On a robot carriage, air tubes leave a valve box at its front and must turn down into a hanging cable chain. A bracket has to hold the chain's fixed end and guide the tubes. Measure from the box's front outer corner, at floor level.

- Chain: 52 mm wide across the front-to-back direction, 32 mm deep, its outer side level with the box's side. Its middle is 116 mm forward and its end 2 mm below the floor. Two M4 screws, 36 mm apart, hold it 15 mm below its end.
- Tube opening in the box's front: 24 x 36 mm, centred 18 mm inward and 28 mm up.
- M4 nuts in the front: 42 and 62 mm inward, 12 and 46 mm up. In the side: 13 and 37 mm back, 14 and 42 mm up. The box is 58 mm high.
- A drive cover fills the space from 1 mm below floor level down, to 85 mm forward.
- Chain and tubes pull with about 30 N in any direction.
- 400 a year.

The chain hangs 116 mm in front of its support, so the bracket is a cantilever, and sideways is its weak direction. A bare 2 mm web, 53 mm high, would give about 2 mm under 30 N. I fold a 38 mm flange along its front, slanted corner and top. That stiffens the web and makes a hood over the tubes.

The web runs on along the box's side to four screws, and an apron folds across the box's front to four more. Fixed on two faces at a right angle, the bracket can't turn on the box. Between box and chain it is still an open angle, which twists a little: 30 N sideways at the chain's screws, 73 mm below the top fold, moves them by about 1 mm. A cable chain bears that. The apron repeats the 24 x 36 mm tube opening.

Over the drive cover the web's lower edge stays 4 mm above floor level. Only from 87 mm forward does it drop, to carry two clinched M4 nuts for the chain. The front flange has four slanted slots.

One blank of 2 mm DC01, cut, folded and powder coated, suits 400 a year without a press tool.

The model, in CadQuery:

```python
"""Product chain horn.

The valve box's front outer corner, at floor level, lies at (-169, -99, 702); x = 0 is the robot arm's centre line. Forward is -y, inward +x, up +z.
The numbers below draw the other carriage's bracket, with that corner at x = 169; the last step mirrors it.
"""

import math
import cadquery as cq

CLEAR = {3: 3.4, 4: 4.5, 5: 5.5, 6: 6.6, 8: 9, 12: 13.5, 16: 18}
CLINCH_HOLE = 5.4
GAUGE = 2  # sheet of trays and shelves. Each is bent round its own thickness
COVER_Y = -184
VALVE_Y = (-99, 100)
HORN_Y, HORN_Z, HORN_W, HORN_SLANT = -250, (598, 759), 38, 29  # the carriage's chain bracket
HORN_SCREWS, HORN_WINDOW, HORN_WINDOW_R = [(x, z) for x in (107, 127) for z in (714, 748)], ((151, 730), (24, 36)), 3
HORN_LAP, HORN_LAP_SCREWS = -52, [(y, z) for y in (-86, -62) for z in (716, 744)]  # its web runs on along the valve box's side
PIERCING, PIERCING_PITCH = (20, 8), 25.5
ARM_W = 58
CHAIN_H = 32
CHAIN_END = 30
Z_CHAIN_W = 75
X_CHAIN_W = 52
Y_CHAIN_Y, Y_CHAIN_R, Y_CHAIN_Z = -215, 83, (700, 533, 1105)
Y_CHAIN_X = -ARM_W / 2 + CHAIN_H / 2 + 2 * Y_CHAIN_R
CHAIN_SCREWS = {Z_CHAIN_W: (-20, 20), X_CHAIN_W: (-18, 18)}


def flange(a, b, inward, height, t=GAUGE):
    """A square bend along the outer corner from a to b, with a wall of that height; the base lies toward inward."""
    run, fold = cq.Vector(*b) - cq.Vector(*a), 2 * t
    outer, inner = fold - fold * math.sqrt(0.5), fold - t * math.sqrt(0.5)
    return (
        cq.Workplane(cq.Plane(origin=a, xDir=inward, normal=run.toTuple()))
        .moveTo(fold, 0)
        .threePointArc((outer, outer), (0, fold))
        .lineTo(0, height)
        .lineTo(t, height)
        .lineTo(t, fold)
        .threePointArc((inner, inner), (fold, t))
        .close()
        .extrude(run.Length)
    )


def slope(degrees):
    return math.tan(math.radians(degrees))


HORN_X = Y_CHAIN_X + CHAIN_H / 2 + GAUGE
HORN_NUTS = [(Y_CHAIN_Y + y, Y_CHAIN_Z[0] - CHAIN_END / 2) for y in CHAIN_SCREWS[X_CHAIN_W]]


def make_product_chain_horn():
    """Leads the tubes from the valve box forward and down into the vertical chain. Its web is screwed to the box's side, and an apron to its front."""
    x, y0, y1, (z0, z1), s, t, fold = HORN_X, HORN_Y, VALVE_Y[0], HORN_Z, HORN_SLANT, GAUGE, 2 * GAUGE
    setback, under, inner, over = fold * slope(22.5), 706, HORN_X - HORN_W, z1 - fold - 1
    tip, edge, middle = HORN_SCREWS[0][0] - 7, x - fold - 1, (HORN_SCREWS[0][0] + HORN_SCREWS[-1][0]) / 2
    back = COVER_Y - 2
    diagonal = setback * math.sqrt(0.5)

    # web
    side = cq.Workplane("YZ", origin=(x, 0, 0))
    web = (
        side.polyline([
            (y0 + fold, z0), (back, z0), (back, under), (HORN_LAP, under), (HORN_LAP, over), (y1 - fold, over), (y1 - fold, z1 - fold),
            (y0 + s + setback, z1 - fold), (y0 + fold, z1 - s - setback),
        ])
        .close()
        .extrude(-t)
        .edges("|X and >Y").fillet(4)
        .edges(cq.selectors.NearestToPointSelector((x - t / 2, back, z0))).fillet(5)
        .edges(cq.selectors.NearestToPointSelector((x - t / 2, back, under))).fillet(3)
    )
    web = web.cut(
        cq.Workplane("YZ", origin=(x, 0, 0))
        .pushPoints(HORN_NUTS).circle(CLINCH_HOLE / 2)
        .pushPoints(HORN_LAP_SCREWS).circle(CLEAR[4] / 2)
        .extrude(-t)
    )

    # apron
    apron = (
        cq.Workplane("XZ", origin=(tip, y1, under))
        .rect(edge - tip, over - under, centered=False)
        .extrude(t)
        .edges("|Y and <X").fillet(3)
    )
    window = (
        cq.Workplane("XZ", origin=(HORN_WINDOW[0][0], y1, HORN_WINDOW[0][1]))
        .rect(*HORN_WINDOW[1])
        .extrude(t)
        .edges("|Y").fillet(HORN_WINDOW_R)
    )
    screws = (
        cq.Workplane("XZ", origin=(0, y1, 0))
        .pushPoints(HORN_SCREWS).circle(CLEAR[4] / 2)
        .pushPoints([(middle, HORN_SCREWS[-1][1] - 2)]).slot2D(2 + 2.5, 2.5)
        .extrude(t)
    )
    apron = apron.cut(window).cut(screws)

    # flanges along the front, the slant and the top, and the bend down to the apron
    bracket = (
        web
        .union(flange((x, y0, z0), (x, y0, z1 - s - setback), (0, 1, 0), HORN_W))
        .union(flange((x, y0 + diagonal, z1 - s + diagonal), (x, y0 + s - diagonal, z1 - diagonal), (0, 1, -1), HORN_W))
        .union(flange((x, y0 + s + setback, z1), (x, y1 - fold, z1), (0, 0, -1), HORN_W))
        .union(flange((inner, y1, z1), (edge, y1, z1), (0, -1, 0), z1 - over))
        .union(apron)
    )

    # piercings and the cut corner of the front flange
    piercing = (
        cq.Workplane("XZ", origin=(x - HORN_W / 2 - 1, y0, 700))
        .transformed(rotate=(0, 0, -45))
        .rect(*PIERCING)
        .extrude(-t)
        .edges("|Y").fillet(0.8)
    )
    for k in range(4):
        bracket = bracket.cut(piercing.translate((0, 0, -k * PIERCING_PITCH)))
    corner = cq.Workplane("XZ", origin=(inner, y0, z0)).polyline([(0, 0), (18, 0), (0, 18)]).close().extrude(-t)
    bracket = bracket.cut(corner)

    # The product carriage is the runner carriage's mirror image.
    return bracket.mirror("YZ")


result = make_product_chain_horn()
```
